Dust must be kept out of the ball tracks of a slide whose carriage runs at 0.7 m/s in a steel channel, so each end of the carriage gets a wiper, 6,000 a year, on a 0.5 mm steel plate that stays 0.7 mm inside the channel's outline. From the base and the middle, the channel's floor is at 8 mm, its walls are 40 mm apart up to 19 up and 47.2 mm from 20 to 26.3 up, closing to 42.8 mm, and the walls have grooves of 1.56 mm radius centred at ±19.7 mm, 12.5 and 17 up, with slots 1.3 mm high behind them, centred 12.25 and 17.25 up, to ±22.9 mm. Screw heads 4.7 mm wide and 1.35 mm high sit on the plate at ±15 mm, 22.5 up, a 10 mm ball screw, whose groove is 0.97 mm deep and leads the balls of the carriage's nut, turns at 23 up, a 3 mm nipple passes at -7.3 mm, 28.6 up, and the face also meets the end stops with 148 N.

Grease and oil mist point to nitrile rubber. It is cured straight onto the steel plate, which holds its shape and saves a separate fixing.

In the channel, only the ball grooves need real wiping. There the lips are 0.2 mm larger than the groove and press into it. Everywhere else the rubber stays 0.2 mm off the channel, so it shuts out coarse dirt without adding drag. Narrow fins follow the slots behind the grooves, also 0.2 mm clear.

It is 1.5 mm thick. The screw heads, 1.35 mm high, sit in recesses of 6.5 mm and stay below the surface, so an end stop meets rubber first.

The screw's groove is a ball track too. A plain bore of 11 mm would be 0.5 mm clear of the screw and 1.47 mm clear of its groove, so dust could get through to the nut's balls. So a lip 0.5 mm thick narrows the bore at the outer face. Its rib follows the groove and presses 0.2 mm into it, and over the screw's lands the lip stays 0.2 mm clear, as in the channel. The carriage moves in step with the screw's turns, so the groove always passes the lip at the same place.

The rib costs motor torque on every turn. At about 0.5 MPa on 5 mm² and a friction of 0.5, it drags with 1.25 N at a radius of 4.5 mm, or 0.006 Nm. Two wipers take 0.012 Nm, 5% of the 0.24 Nm that a push of 148 N needs at the screw's lead of 10 mm, and I accept that.

One wiper can't fit both ends. The middle of the nut's track is 13 mm from the carriage's middle, toward the end plate, so the groove meets the two ends 144° out of step, and a rib at the wrong angle would run 1.15 mm deep into the screw's lands. So there is a front wiper, toward the end plate, and a rear one, 3,000 a year of each. Only the rib's angle differs, so they share a mould with two cores for the bore, and a dot of paint on the rear one keeps them from being swapped. The program builds the front one, or the rear one with END set to "rear".

Dust finer than 0.2 mm can still get in through the gaps over the screw's lands and along the channel. There the wiper misses its need, and a slide that works in such dust must have a cover over the channel. The model doesn't have this cover yet.

The model, in FreeCAD:

```python
"""Wiper.

x runs from the middle, y up from the base and z out from the steel plate.
Names in Z and the pairs (x, z) give heights, which are drawn along y.
"""

import math
import FreeCAD as App
import Part
from FreeCAD import Vector

AXIS_Z = 23
LEDGE_CHAMFER = 0.8
LIP_X, RECESS_X, RECESS_TOP, LEDGE_Z = 21.4, 23.6, 26.3, 20
LAND_X, FLOOR_Z = 20, 8  # raceway lands and floor
RELIEF_W, RELIEF_X = 1.3, 22.9  # slots behind the grooves: their height, and their reach from the middle
GUIDE_BALL = 3
RACE_R, RACE_PLAY, RACE_X, ROWS_Z = 1.56, 0.001, 19.75, (12.5, 17)
RACE_SHIFT = (RACE_R - GUIDE_BALL / 2 - RACE_PLAY) / math.sqrt(2)
WIRE_SHIFT = 0.25  # the slots lie off the balls' middle, away from the groove's loaded flank
WIRES_Z = (ROWS_Z[0] - WIRE_SHIFT, ROWS_Z[1] + WIRE_SHIFT)
CAP_SCREWS = [(side * 15, 22.5) for side in (-1, 1)]
NIPPLE_AT = (-7.3, 28.6)
WIPER_T = 1.5
WIPER_TOP = 31.2
WIPER_GAP = 0.2
WIPER_PRESS = 0.2
WIPER_BORE = 11  # behind the screw's lip
SCREW_D, LEAD, BALL_CIRCLE, SCREW_GROOVE_R = 10, 10, 10.5, 1.2  # right-handed
SCREW_LIP_T = 0.5
END = "front"  # toward the end plate; "rear" builds the other end's wiper
PLATE_FACE = {"front": 21.5, "rear": 47.5}  # from the middle of the nut's track, where the screw's groove is at the bottom, to the steel plate's outer face
GROOVE_ANGLE = 360 * PLATE_FACE[END] / LEAD - 90  # where the groove stands at z = 0
WIPER_RECESS = 6.5
NIPPLE_RECESS = 3.2


def both_sides(half):
    return half + [(-x, z) for x, z in reversed(half)]


def channel_half(gap):
    """The right half of the rail's channel from the floor to the lip, gap inside it."""
    slant = gap * math.tan(math.radians(22.5))
    return [(LAND_X - gap, FLOOR_Z + gap), (LAND_X - gap, LEDGE_Z - LEDGE_CHAMFER + slant), (LAND_X + LEDGE_CHAMFER - slant, LEDGE_Z + gap),
            (RECESS_X - gap, LEDGE_Z + gap), (RECESS_X - gap, RECESS_TOP - slant), (LIP_X - gap, RECESS_TOP + RECESS_X - LIP_X - slant)]


def rows(shift=0):
    """(x, z) of the four ball rows, moved by shift in x and in z, along their contact lines toward the rail."""
    return [(side * (RACE_X + shift), z + way * shift) for side in (-1, 1) for z, way in zip(ROWS_Z, (1, -1))]


def screw_room():
    """The lip's bore about z: clear of the screw's lands, less the rib that presses into its groove."""
    helix = Part.makeHelix(LEAD, LEAD, BALL_CIRCLE / 2)
    tangent = Vector(0, math.pi * BALL_CIRCLE, LEAD)
    profile = Part.Wire(Part.Circle(Vector(BALL_CIRCLE / 2, 0, 0), tangent, SCREW_GROOVE_R + WIPER_PRESS).toShape())
    rib = Part.Wire(helix.Edges).makePipeShell([profile], True, True)
    rib.Placement = App.Placement(Vector(0, 0, -LEAD / 2), App.Rotation(Vector(0, 0, 1), GROOVE_ANGLE - 180))
    room = Part.makeCylinder(SCREW_D / 2 + WIPER_GAP, 4 * WIPER_T, Vector(0, 0, -2 * WIPER_T))
    return room.cut(rib)


RAIL_ARCS = rows(-RACE_SHIFT)

outline = [Vector(x, z, 0) for x, z in both_sides(channel_half(WIPER_GAP) + [(LIP_X - WIPER_GAP, WIPER_TOP)])]
wiper = Part.Face(Part.makePolygon(outline + outline[:1])).extrude(Vector(0, 0, WIPER_T))

slot_x, slot_w = RELIEF_X - WIPER_GAP, RELIEF_W - 2 * WIPER_GAP
ribs = [Part.makeCylinder(RACE_R + WIPER_PRESS, WIPER_T, Vector(x, z, 0)) for x, z in RAIL_ARCS]
ribs += [Part.makeBox(2 * slot_x, slot_w, WIPER_T, Vector(-slot_x, z - slot_w / 2, 0)) for z in WIRES_Z]
wiper = wiper.multiFuse(ribs).removeSplitter()

for x, z in CAP_SCREWS:
    wiper = wiper.cut(Part.makeCylinder(WIPER_RECESS / 2, WIPER_T, Vector(x, z, 0)))
wiper = wiper.cut(Part.makeCylinder(NIPPLE_RECESS / 2, WIPER_T, Vector(*NIPPLE_AT, 0)))

# The lip is left at the outer face, with the wider bore behind it
wiper = wiper.cut(screw_room().translated(Vector(0, AXIS_Z, 0)))
wiper = wiper.cut(Part.makeCylinder(WIPER_BORE / 2, WIPER_T - SCREW_LIP_T, Vector(0, AXIS_Z, 0)))

result = wiper.removeSplitter()
Part.show(result)
```
